- Carries the headrest of a treatment chair and slides in its backrest to suit the patient's height; 50 a year.
- Datum: backrest hinge; x up the backrest, y toward the patient from the back plate's front face. Lowest position.
- Slides over the plate, under two bridges 10 mm wide at x = 470 and 562. Their openings are 60.6 wide and 8.4 high. A knob clamps it from behind at x = 562.
- Travel 110 mm up. An M6 stop screw at x = 360 runs in a slot in the plate.
- The backrest ends at x = 585.
- The headrest's tilt joint has a flat foot with two M6 threads 20 apart, centred at x = 692, y = -72. The foot's face leans back 15° and looks away from the patient.
- A head presses the headrest with up to 200 N, 249 mm above the upper bridge when fully out.

The joint's foot lies 72 mm behind the plate's front face, while the slide lies in front of it. So the part is a flat blade that dives back just past the backrest's top edge and then rises again, leaning 15°. A strip of S235, laser cut and bent twice, does that in one piece, without a weld where the load is highest.

The head's moment is 200 x 249 = 49.8 N m. A blade 60 x 8 mm has a section modulus of 640 mm³, so it sees 78 MPa, a third of yield, and gives about 3 mm. It fills the bridges with 0.3 mm at each side and 0.4 mm in height.

It dives at x = 595, where its straight part is 10 mm clear of the backrest. The bend before that starts at x = 583 and passes the plate's top edge by only 0.2 mm while the knob holds the blade forward. With the knob loose the blade can drop back 0.4 mm, and over the last 2 mm down its bend rubs on that edge. So STEM_DIVE must become 597: the bend then starts at x = 585, where the plate ends. Both bends have a 12 mm inside radius, one and a half times the thickness. The lower end, at x = 345, still lies below both bridges when the blade is fully out. The stop's M6 thread is tapped in the blade, and two 6.6 mm holes take the joint's screws.

The model, in FreeCAD:

```python
"""Headrest stem. Here y = 0 is the hinge's axis, 28 behind the back plate's front face."""

import math
import FreeCAD as App
import Part
from FreeCAD import Vector

CLEAR = {3: 3.4, 4: 4.5, 5: 5.5, 6: 6.6, 8: 9, 12: 13}
PAN_T = 3
BACK_PAN_N = 25
STEM = (345, 600)
STEM_W = 60
STEM_T = 8
STEM_TILT = 15
HEADREST_UP = 108
STEM_DIVE = 595
KNUCKLE_Z = -40
KNUCKLE_FOOT = 14
KNUCKLE_SCREWS = (-10, 10)
STEM_PLAY = 0.4
STEM_BEND = 12
STEM_STOP_X = 360


def tan(angle):
    return math.tan(math.radians(angle))


BACK_FACE = BACK_PAN_N + PAN_T


def outline(points):
    """A face through those (x, y) points; a third number rounds that corner."""
    spots, edges, corners = [Vector(p[0], p[1], 0) for p in points], [], []
    for k, p in enumerate(points):
        at = spots[k]
        if len(p) < 3:
            corners.append((at, at, None))
            continue
        size = p[2]
        back = (spots[k - 1] - at).normalize()
        on = (spots[(k + 1) % len(spots)] - at).normalize()
        half = back.getAngle(on) / 2
        leg = size / math.tan(half)
        a, b = at + back * leg, at + on * leg
        crown = at + (back + on).normalize() * (size / math.sin(half) - size)
        corners.append((a, b, Part.Arc(a, crown, b).toShape()))
    for k, (_, leaves, edge) in enumerate(corners):
        if edge:
            edges.append(edge)
        arrives = corners[(k + 1) % len(corners)][0]
        if (arrives - leaves).Length > 1e-6:
            edges.append(Part.LineSegment(leaves, arrives).toShape())
    return Part.Face(Part.Wire(edges))


def beside(points, by):
    """The same path, moved to its left."""
    spots, out = [Vector(p[0], p[1], 0) for p in points], []
    ways = [(b - a).normalize() for a, b in zip(spots, spots[1:])]
    for k, p in enumerate(points):
        before, after = ways[max(k - 1, 0)], ways[min(k, len(ways) - 1)]
        left = Vector(0, 0, 1).cross(before + after).normalize()
        at = spots[k] + left * (by / left.dot(Vector(0, 0, 1).cross(before)))
        if len(p) > 2:
            out.append((at.x, at.y, p[2] - math.copysign(1, before.cross(after).z) * by))
        else:
            out.append((at.x, at.y))
    return out


def strip(path, thickness):
    """The section of a bent sheet, which lies left of its path."""
    return outline([*path, *beside(path, thickness)[::-1]])


def bore(d, depth, place):
    """A hole down from a place."""
    return Part.makeCylinder(d / 2, depth, Vector(0, 0, -depth)).transformed(place.toMatrix())


STEM_Z, STEM_BACK = BACK_FACE + STEM_PLAY, KNUCKLE_Z - KNUCKLE_FOOT - STEM_T  # its back, on the backrest and behind the headrest
ON_STEM = (App.Placement(Vector(STEM[1], BACK_FACE, 0), App.Rotation(Vector(0, 0, 1), -STEM_TILT))
           * App.Placement(Vector(HEADREST_UP, STEM_T, 0), App.Rotation(Vector(1, 0, 0), -90)))
STEM_STOP = App.Placement(Vector(STEM_STOP_X, STEM_Z, 0), App.Rotation(Vector(1, 0, 0), 90))


def stem_path():
    end = ON_STEM.multVec(Vector(22, 0, STEM_BACK))
    return [
        (STEM[0], STEM_Z),
        (STEM_DIVE, STEM_Z, STEM_BEND),
        (STEM_DIVE, end.y + (end.x - STEM_DIVE) * tan(STEM_TILT), STEM_BEND + STEM_T),
        (end.x, end.y),
    ]


def make_headrest_stem():
    section = strip(stem_path(), STEM_T)
    section.translate(Vector(0, 0, -STEM_W / 2))
    stem = section.extrude(Vector(0, 0, STEM_W))
    holes = [
        bore(CLEAR[6], STEM_T, ON_STEM * App.Placement(Vector(x, 0, STEM_BACK + STEM_T), App.Rotation()))
        for x in KNUCKLE_SCREWS
    ]
    holes.append(bore(6, STEM_T, STEM_STOP))  # M6
    for hole in holes:
        stem = stem.cut(hole)
    return stem


result = make_headrest_stem()
Part.show(result)
```
